A toy's blower lifts a ball on a 13 mm jet of 11 m/s, 1.5 l/s at up to 200 Pa. This half of its housing carries the motor. Datum: impeller's axis x 0, z 0; seam y 0, motor side positive; x rearward, z up; mm.

- Impeller: 40 across, from y -4.7 to 5.3, 9,000 rpm; its back is dished 2 deep out to a radius of 8.8, over the heads of the motor's screws.
- Motor: 23.8 x 26.9, 28 g, front face at y 7.5; boss 6.15 x 1.7; two M2.6 screws, 11.5 apart along x.
- Cover: closes the seam, with 2.3 tapping screws at (x, z) (-11.8, 25.4), (27.8, -14.8), (-27, -20).
- Mounting: two 2.8 pegs along y at (-36, -3) and (10, 27.5); posts leave y 0 to 1.5 for what hangs on them. A ring in the toy's head, 8.7 in bore and starting at y 34.7, carries the motor's rear bearing.
- Outlet: upward at x -24, ending at z 34 under a round foam seal, 24 across.
- Beads up to 1.9 may fall in and should not jam at the rim.
- 200,000 a year.

The housing must collect air round the impeller and turn it upward into one duct. Pressure is slight, at most 200 Pa, so a 1.5 mm ABS moulding is ample.

The wall spirals from a radius of 22.5 mm to 30.2 mm over 314°, which makes room for the air as it gathers. At its narrowest it stands 2.5 mm off the impeller, so a 1.9 mm bead passes. With the cover, the duct is 12.4 × 12 mm, close to the area of the jet, and ends inside the seal's outline.

The motor's face lies on the back wall. Its boss centres it in a 6.3 mm hole, and a cradle of 24 mm bore, 9 mm deep, steadies the can against knocks.

Round the air space, a lip 0.6 mm thick and 0.8 mm high enters the cover; it locates the halves and shuts the seam. Three ears 7.2 mm thick give the cover's screws their thread. Two flat eyes, 1.5 mm thick, hang on the pegs between the posts.

The part in build123d (millimetres):

```python
"""Scroll. The half that carries the motor.
x and z count from the toy's origin: the impeller's axis lies at x -24, z 79."""

import math
from build123d import *

INNER_WALL = 1.5  # housings inside
DRAFT = 0.6  # degrees
TRUNK_X = -48
PEG_D = 2.8
PILOT_D = 1.9
POST_D = 4.8
FAN_AT = (-24, 79)
SCROLL_HALF, SCROLL_START, DUCT_W, DUCT_TOP = 6, (134, 22.5), 12.4, 113
SCROLL_LAP, SCROLL_LAP_H = 0.6, 0.8  # the lip at its seam
SCROLL_SCREWS, SCROLL_EYES = [(-35.8, 104.4), (3.8, 64.2), (-51, 59)], [(-60, 76), (-14, 106.5)]
BLOWER_D = 23.8
BLOWER_BOSS = 6.15
BLOWER_HOLES = 11.5


def sin(degrees):
    return math.sin(math.radians(degrees))


def cos(degrees):
    return math.cos(math.radians(degrees))


def tan(degrees):
    return math.tan(math.radians(degrees))


def pin(at, way, d, length, draft=DRAFT, lead=0.0):
    """A round post or core pin, d across where it starts, that grows by its draft along the way.
    A lead widens a hole's mouth there or, if negative, points a post's tip."""
    plane, r, end = Plane(at, z_dir=way), d / 2, d / 2 + length * tan(draft)
    if lead:
        return turned([(0, 0), (r + lead, 0), (r, abs(lead)), (end, length), (0, length)], plane)
    return Solid.make_cone(r, end, length, plane) if draft else Solid.make_cylinder(r, length, plane)


def pilot(at, way, depth):
    """The cored hole in which a tapping screw cuts its thread."""
    return pin(at, way, PILOT_D, depth, -DRAFT, 0.25)


def turned(outline, plane=Plane.XY):
    """An outline of (radius, height) revolved about the plane's normal, with its seam on the +y side."""
    face = Face(Wire.make_polygon([(0, r, h) for r, h in outline]))
    return plane * Solid.revolve(face, 360, Axis.Z)


def scroll_outline(grow, y, top):
    """The volute and the duct that rises from it, in the side view."""
    (cx, cz), (start, r0) = FAN_AT, SCROLL_START
    r1 = cx - TRUNK_X + DUCT_W / 2
    first = start - 4.2 * max(grow, 0)
    angles = [first - (first + 180) * k / 12 for k in range(13)]
    radii = [r0 + grow + (r1 - r0) * (start - a) / (start + 180) for a in angles]
    spiral = [Vector(cx + r * cos(a), y, cz + r * sin(a)) for r, a in zip(radii, angles)]
    front, back = TRUNK_X - DUCT_W / 2 - grow, TRUNK_X + DUCT_W / 2 + grow
    corners = [spiral[-1], Vector(front, y, top), Vector(back, y, top), Vector(back, y, spiral[0].Z + 0.3), spiral[0]]
    return Wire([Edge.make_spline(spiral), *[Edge.make_line(a, b) for a, b in zip(corners, corners[1:])]])


def scroll_form(grow, way):
    """One half of the blower's housing, or with no growth the air space in it."""
    depth, top = SCROLL_HALF + grow, DUCT_TOP + (INNER_WALL - grow)
    lean = depth * tan(DRAFT) * 1.2
    return Solid.make_loft([scroll_outline(grow, 0, top), scroll_outline(grow - lean, way * depth, top - lean)], True)


def scroll_lap(grow, height):
    """A layer at the seam that reaches so far round the air space. Only the lip ends with the duct; the rooms run past it."""
    return Solid.extrude(Face(scroll_outline(grow, 0, DUCT_TOP + (0 if grow == SCROLL_LAP else 1))), (0, height, 0))


def scroll_ear(x, z, d, way, thickness):
    """An ear that reaches from the housing's wall to a screw or peg."""
    inward = (Vector(FAN_AT[0] - x, 0, FAN_AT[1] - z) if z < FAN_AT[1] - 5 or x > TRUNK_X else Vector(1, 0, 0)).normalized()
    with BuildSketch(Plane((x, 0, z), x_dir=inward, z_dir=(0, way, 0))) as ear:
        with Locations((3, 0)):
            SlotCenterToCenter(6, d)
    return extrude(ear.sketch.face(), thickness, (0, way, 0), taper=1, mode=Mode.PRIVATE)


out, face = (0, 1, 0), SCROLL_HALF + INNER_WALL
at = lambda y, along=0.0: (FAN_AT[0] + along, y, FAN_AT[1])
with BuildPart() as scroll:
    add(scroll_form(INNER_WALL, 1))
    add([scroll_ear(x, z, 6, 1, INNER_WALL) for x, z in SCROLL_EYES] + [scroll_ear(x, z, POST_D + 0.2, 1, face - 0.3) for x, z in SCROLL_SCREWS])
    add(scroll_lap(SCROLL_LAP, -SCROLL_LAP_H))  # a lip that locates the cover and shuts the seam
    add([scroll_form(0, 1), scroll_lap(0, -SCROLL_LAP_H)], mode=Mode.SUBTRACT)
    add(pin(at(face), out, BLOWER_D + 3.2, 9, -1) - pin(at(face), out, BLOWER_D + 0.2, 9, 1))  # cradle
    add([pin(at(0), out, BLOWER_BOSS + 0.15, 10, 0), *[pin(at(0, way * BLOWER_HOLES / 2), out, 2.8, 10, 0) for way in (1, -1)]], mode=Mode.SUBTRACT)
    add([pilot((x, 0, z), out, 8) for x, z in SCROLL_SCREWS], mode=Mode.SUBTRACT)
    add([pin((x, 0, z), out, PEG_D + 0.2, 3, 0) for x, z in SCROLL_EYES], mode=Mode.SUBTRACT)

result = scroll.part
```
